A paper platform hangs to one side of two vertical columns. The carriage rides on the columns, is moved by a screw between them, and holds the two bars that carry the platform.

Datum: the screw's axis; x points to the platform, y along the row of columns. Sizes in mm.
- Ball bushings, 21 across and 57 long, at y = ±54.
- Screw nut: 18 body, 34 flange below, four M3 screws on a 26 circle.
- Two bars on top, 15.9 wide, at y = ±100, each with M5 screws at x = ±12.
- A sensor vane on the side away from the platform: two M3 screws at y = -88 and -76.
- A wall stands at x = 24.3, a motor at x = -48.
- Loads: up to 150 N along the screw, and through one bar alone a moment of up to 38 N m toward the platform.
- The bushings must end up parallel enough to run freely.
- One per machine, 150 machines a year.

Everything depends on three parallel bores, so this is one block of 6061 aluminium, milled from 12.7 flat bar with all bores made in one set-up.

It is 42 wide, which holds the nut's flange and leaves 3.3 to the wall, and 216 long, so that it ends flush with the bars. The bushing seats are 21.03. That 0.03 lets the bushings align on their columns before retaining compound sets, and no press fit can squeeze them. The nut's seat is 18.1.

One bar can bring 38 N m, as twist between bar and column. In a 42 x 12.7 section this gives about 21 MPa, so the standard bar thickness is ample. It also gives the M5 threads their depth. The vane's two M3 holes are tapped into the side, 9 deep.

The model, in build123d:

```python
"""Elevator carriage. ."""

import math
from build123d import *

HEAVY = 2.66
LEAD_IN = 0.4
PLATFORM_Z = 181.5
LIFT_Y = 154
COLUMN_SPAN = 108
CARRIAGE_W = 42
COLUMNS = [(0, s * COLUMN_SPAN / 2) for s in (-1, 1)]
BAR_T = 12.7
ARM_Y = (LIFT_Y - 100, LIFT_Y + 100)
ARM_W = 15.875
ARM_Z = PLATFORM_Z - HEAVY - ARM_W
CARRIAGE_Z = ARM_Z - BAR_T
ARM_SCREW_X = (-12, 12)
LIFT_NUT_PCD = 26
BUSHING_D = 21
ELEVATOR_NUT_SEAT = 18.1
BUSHING_SEAT = BUSHING_D + 0.03
LIMIT_VANE_SCREWS = [(y, CARRIAGE_Z + BAR_T / 2) for y in (66, 78)]
UP = (0, 0, 1)
RIGHT = (1, 0, 0)
REAR = (0, 1, 0)
CUT = Mode.SUBTRACT


def sketch_plane(axis, level):
    """The plane across an axis (or over another plane) at a level, and the way in which levels rise."""
    if isinstance(axis, Plane):
        return axis.offset(level), axis.z_dir
    return {"X": (Plane.YZ.offset(level), RIGHT), "Y": (Plane.XZ.offset(-level), REAR), "Z": (Plane.XY.offset(level), UP)}[axis]


def pads(axis, span, size, places, radius=0, mode=Mode.ADD):
    """Rectangles of one size, with round corners."""
    plane, way = sketch_plane(axis, span[0])
    with BuildSketch(plane) as sketch:
        with Locations(*places):
            RectangleRounded(*size, radius) if radius else Rectangle(*size)
    extrude(sketch.sketch, span[1] - span[0], dir=way, mode=mode)


def bosses(axis, span, d, places=((0, 0),), mode=Mode.ADD):
    plane, way = sketch_plane(axis, span[0])
    with BuildSketch(plane) as sketch:
        with Locations(*places):
            Circle(d / 2)
    extrude(sketch.sketch, span[1] - span[0], dir=way, mode=mode)


def holes(axis, span, d, places=((0, 0),)):
    bosses(axis, span, d, places, CUT)


def countersinks(axis, level, into, d, places=((0, 0),)):
    """90 degree cones, d across at the face; into is +1 or -1 along the axis."""
    plane, way = sketch_plane(axis, level)
    for place in places:
        with Locations(Plane(plane.from_local_coords(place), z_dir=Vector(way) * into)):
            Cone(d / 2, 0.5, d / 2 - 0.5, align=(Align.CENTER, Align.CENTER, Align.MIN), mode=CUT)


def seats(level, depth, d, places=((0, 0),)):
    """Bores along Z with a lead-in, from a face; depth is negative downward."""
    holes("Z", (level, level + depth), d, places)
    countersinks("Z", level, math.copysign(1, depth), d + 2 * LEAD_IN, places)


def circle_of(count, d, start=0, centre=(0, 0)):
    angles = [math.radians(start + 360 * k / count) for k in range(count)]
    return [(centre[0] + d / 2 * math.cos(a), centre[1] + d / 2 * math.sin(a)) for a in angles]


def about(centre, places):
    return [(centre[0] + u, centre[1] + v) for u, v in places]


LIFT_NUT_SCREWS = circle_of(4, LIFT_NUT_PCD, 45)

with BuildPart() as part:
    pads("Z", (0, BAR_T), (CARRIAGE_W, ARM_Y[1] - ARM_Y[0] + ARM_W), [(0, 0)], 3)
    seats(BAR_T, -BAR_T, BUSHING_SEAT, COLUMNS)
    seats(BAR_T, -BAR_T, ELEVATOR_NUT_SEAT)
    holes("Z", (0, BAR_T), 3, LIFT_NUT_SCREWS)
    holes("Z", (0, BAR_T), 5, [(x, y - LIFT_Y) for x in ARM_SCREW_X for y in ARM_Y])
    holes("X", (-CARRIAGE_W / 2, 9 - CARRIAGE_W / 2), 3, about((-LIFT_Y, -CARRIAGE_Z), LIMIT_VANE_SCREWS))

result = part.part
```
